For small robots, a servo needs a one-sided arm with just two link holes, 1.5 mm wide, at 12.5 and 16.5 mm from the axis, and nothing may reach further out than 21 mm. It fits a 20-tooth vee spline of 4.9 mm, with full-depth teeth for 3.5 mm below the shaft's end face, and is held by an M2.5 x 5 screw with a 5 mm head; the case lies 4.1 mm below that end face. The shaft can stall at 0.51 N m with all of it on either hole, and 50,000 boxes a year each get one arm.

With only two holes, each one may see every load: 0.51 N m is 41 N at 12.5 mm and 31 N at 16.5 mm. The arm is moulded in nylon and 1.8 mm thick. It keeps its full 7.6 mm width up to 14 mm from the axis, so the outer link causes only about 23 MPa where it leaves the hub. It ends in a rounded nose 19 mm from the axis.

Round the holes an oval pad adds 0.8 mm, on the side that faces the case. The link then bears on 2.6 mm of nylon, at 41 / (1.5 × 2.6) = 10.5 MPa, and the holes wear more slowly. A 1 mm wide rib of the same height joins the pad to the hub.

The hub's socket takes 3.3 mm of the spline, 0.02 mm tight on each flank, and leaves 0.8 mm to the case. A chamfer at its mouth eases fitting. The screw head sits in a 0.6 mm recess on the outer face.

The part in build123d (millimetres):

```python
"""Short horn."""

import math
from build123d import *

UP = (Align.CENTER, Align.CENTER, Align.MIN)
EDGE = 0.1
SPLINE_D = 4.9
SPLINE_TEETH = 20
SPLINE_ROOT_D = 4.35
FLUTE_DEPTH = 0.3
FLUTE_LAND = 0.1
FLUTE_ANGLE = 90
HORN_HUB_D = 7.6
HORN_H = 4.9
HORN_ARM_T = 1.8
HORN_SOCKET, HORN_BORE, HORN_RECESS_D, HORN_RECESS = 3.3, 2.7, 5.2, 0.6
HORN_PRESS, HORN_LEAD_IN = 0.02, 0.6  # a push fit, so much tight on each flank
LINK_HOLE = 1.5
SHORT_HOLES, SHORT_REACH, SHORT_NOSE = (12.5, 16.5), 19, 5
SHORT_PAD_L, SHORT_PAD_W, SHORT_RIB_T, SHORT_RIB_H = 8.4, 5.6, 1, 0.8


def level(z):
    return Plane.XY.offset(z)


def flute_section(tight=0.0):
    """The vee between two teeth of the spline, on +x."""
    half = math.radians(FLUTE_ANGLE / 2)
    root = SPLINE_ROOT_D / 2 - tight
    land = FLUTE_LAND / 2 + tight * (1 - math.sin(half)) / math.cos(half)
    mouth = land + FLUTE_DEPTH * math.tan(half)
    return Face(Wire.make_polygon([(root, -land), (root + FLUTE_DEPTH, -mouth), (root + FLUTE_DEPTH, mouth), (root, land)]))


def spline_outline(tight=0.0):
    with BuildSketch() as spline:
        Circle(SPLINE_D / 2 - tight)
        with PolarLocations(0, SPLINE_TEETH):
            add(flute_section(tight), mode=Mode.SUBTRACT)
    return spline.sketch


def lead_in(d, z, way, size=0.2):
    """The chamfer at the mouth of a hole that runs up (way 1) or down (-1) from z."""
    return Solid.make_cone(d / 2 + size, d / 2, size, Plane((0, 0, z), z_dir=(0, 0, way)))


def horn(arm, holes):
    """Origin: the outer face, on the floor; the socket fits the output spline."""
    with BuildPart() as lever:
        with BuildSketch():
            add(arm)
            with Locations(*[(x, 0) for x in holes]):
                Circle(LINK_HOLE / 2, mode=Mode.SUBTRACT)
        extrude(amount=HORN_ARM_T)
        with BuildSketch(level(HORN_ARM_T)):
            Circle(HORN_HUB_D / 2 - 0.1)
        extrude(amount=HORN_H - HORN_ARM_T, taper=1)
        with BuildSketch(level(HORN_H)):
            add(spline_outline(HORN_PRESS))
        extrude(amount=-HORN_SOCKET, mode=Mode.SUBTRACT)
        add(lead_in(SPLINE_ROOT_D - EDGE, HORN_H, -1, HORN_LEAD_IN), mode=Mode.SUBTRACT)
        Cylinder(HORN_RECESS_D / 2, HORN_RECESS, align=UP, mode=Mode.SUBTRACT)
        Hole(HORN_BORE / 2)
    return lever.part


with BuildSketch() as arm:
    Circle(HORN_HUB_D / 2)
    Rectangle(SHORT_REACH - SHORT_NOSE, HORN_HUB_D, align=(Align.MIN, Align.CENTER))
    with Locations((SHORT_REACH - SHORT_NOSE, 0)):
        Ellipse(SHORT_NOSE, HORN_HUB_D / 2)
# a pad round the link holes, and a rib from it to the hub
with BuildPart() as lever:
    add(horn(arm.sketch, SHORT_HOLES))
    with BuildSketch(level(HORN_ARM_T)):
        with Locations((sum(SHORT_HOLES) / 2, 0)):
            Ellipse(SHORT_PAD_L / 2, SHORT_PAD_W / 2)
            Rectangle(sum(SHORT_HOLES) / 2 - HORN_HUB_D / 2 + 0.5, SHORT_RIB_T, align=(Align.MAX, Align.CENTER))
        with Locations(*[(x, 0) for x in SHORT_HOLES]):
            Circle(LINK_HOLE / 2, mode=Mode.SUBTRACT)
    extrude(amount=SHORT_RIB_H)

result = lever.part
```
